The trays of a delivery robot hang between two side frames. This is the front and top member of the right one, and the part that guests notice.

Coordinates in mm: y rearward from the robot's centre, z from the floor. The frame lies in one upright plane, 20 thick.
- Foot: passes z 342 at y −216, leaning back 12 degrees, through a notch in the top plate. A rail 30 high is welded to its rear side there.
- Top end: level, 30 deep with its upper side at z 990, welded to a solid corner piece at y 198.
- Three tray brackets screw to the inner face with M5 at z 520, 722 and 909, wherever the bow passes. From the lowest up they bring 65, 75 and 115 N, acting 13 mm behind their screws.
- Staff reach in from the side: leave the front 180 mm of the top tray (y −237, z 919) open.

White paint, daily bumps. 300 a year.

The bow rises leaning at 12 degrees and must arrive level. I bend it from one rectangular tube, 30 × 20 × 1.5 mm in S235, which welds easily to rail and corner piece. One tube leaves no joint in sight between foot and top.

Three bends share the turn: 8 degrees at 2,200 mm radius, 16 at 500 and 54 at 120, with straights of 60 mm between them for the bender's grip. The tightest is four times the tube's depth. At the top tray the bow's front edge is at about y −20, so some 217 mm of the tray's side is open.

Taken as free at its top end, the bow bends at the rail with 65 × 48 + 75 × 113 + 115 × 213 N mm = 36 N m. The section has 1,140 mm³, so that is 32 MPa.

The foot runs 14 mm below z 342 into the notch. Three 7 mm holes in the inner wall take M5 rivet nuts; they are drilled after welding, so distortion doesn't shift them.

The model, in build123d:

```python
"""Right bow."""

import math
from build123d import *

TUBE_W, TUBE_T, TUBE_WALL = 30, 20, 1.5
RIVET_NUT = {3: (5, 8, 0.8, 12, 3.7, 7.5), 5: (7, 10, 1, 12, 5.6, 5.5)}  # hole, head, head height, depth, neck bore, thread
DECK_Z = 342
FRAME_TOP, FRAME_REAR, KNUCKLE_R = 990, 238, 40  # the tight corner is a solid knuckle
KNUCKLE_Y = FRAME_REAR - KNUCKLE_R
BOW_FOOT, BOW_LEAN, BOW_STRAIGHT = -216, 12, 60
BOW_BENDS = [(2200, 8), (500, 16), (120, 54)]  # centre-line radius and angle
BOW_STUB = 14
TRAY_ZS = (530, 732, 919)
BRACKET_HOLE = 10
LOW = (Align.CENTER, Align.CENTER, Align.MIN)
WAYS = {"+x": (1, 0, 0), "-x": (-1, 0, 0), "+y": (0, 1, 0), "-y": (0, -1, 0), "+z": (0, 0, 1), "-z": (0, 0, -1)}


def place(x, y, z, way="+z"):
    """A place whose z points the given way; its x stays along the robot's x where it can."""
    return Plane((x, y, z), x_dir=(0, 1, 0) if "x" in way else (1, 0, 0), z_dir=WAYS[way]).location


def across(s):
    return "+x" if s > 0 else "-x"


def tube_section(width, depth):
    with BuildSketch() as section:
        RectangleRounded(width, depth, TUBE_WALL)
        Rectangle(width - 2 * TUBE_WALL, depth - 2 * TUBE_WALL, mode=Mode.SUBTRACT)
    return section.sketch


def bow_stations():
    """The bow's centre line from its foot: y, z and lean at each end of a straight. The first straight makes up the height."""
    lean, steps = BOW_LEAN, []
    for radius, angle in BOW_BENDS:
        steps.append((BOW_STRAIGHT, lean, lean))
        steps.append((2 * radius * math.sin(math.radians(angle / 2)), lean + angle / 2, lean + angle))
        lean += angle
    rise = sum(chord * math.cos(math.radians(way)) for chord, way, _ in steps[1:])
    steps[0] = (BOW_STUB + (FRAME_TOP - TUBE_W / 2 - DECK_Z - rise) / math.cos(math.radians(BOW_LEAN)), BOW_LEAN, BOW_LEAN)
    stations = [(BOW_FOOT - BOW_STUB * math.sin(math.radians(BOW_LEAN)), DECK_Z - BOW_STUB * math.cos(math.radians(BOW_LEAN)), BOW_LEAN)]
    for chord, way, lean in steps:
        y, z, _ = stations[-1]
        stations.append((y + chord * math.sin(math.radians(way)), z + chord * math.cos(math.radians(way)), lean))
    return stations + [(KNUCKLE_Y, FRAME_TOP - TUBE_W / 2, 90)]


def bow_line():
    stations = bow_stations()
    with BuildLine(Plane.YZ) as line:
        for k, (a, b) in enumerate(zip(stations, stations[1:])):
            if k % 2:
                RadiusArc(a[:2], b[:2], BOW_BENDS[k // 2][0])
            else:
                Line(a[:2], b[:2])
    return line.wire()


BOW_HOLES = [(round(bow_line().edges().sort_by(Axis.Z).filter_by(lambda e, z=z: e.bounding_box().max.Z > z)[0].intersect(Plane.XY.offset(z)).vertices()[0].Y, 1), z)
             for z in (level - BRACKET_HOLE for level in TRAY_ZS)]
s = -1

y, z, lean = bow_stations()[0]
foot = Plane((0, y, z), x_dir=(1, 0, 0), z_dir=(0, math.sin(math.radians(lean)), math.cos(math.radians(lean))))
with BuildPart() as tube:
    sweep(foot * tube_section(TUBE_T, TUBE_W), bow_line())
    with Locations(*[place(0, y, z, across(-s)) for y, z in BOW_HOLES]):
        Cylinder(RIVET_NUT[5][0] / 2, TUBE_T, align=LOW, mode=Mode.SUBTRACT)

result = tube.part
```
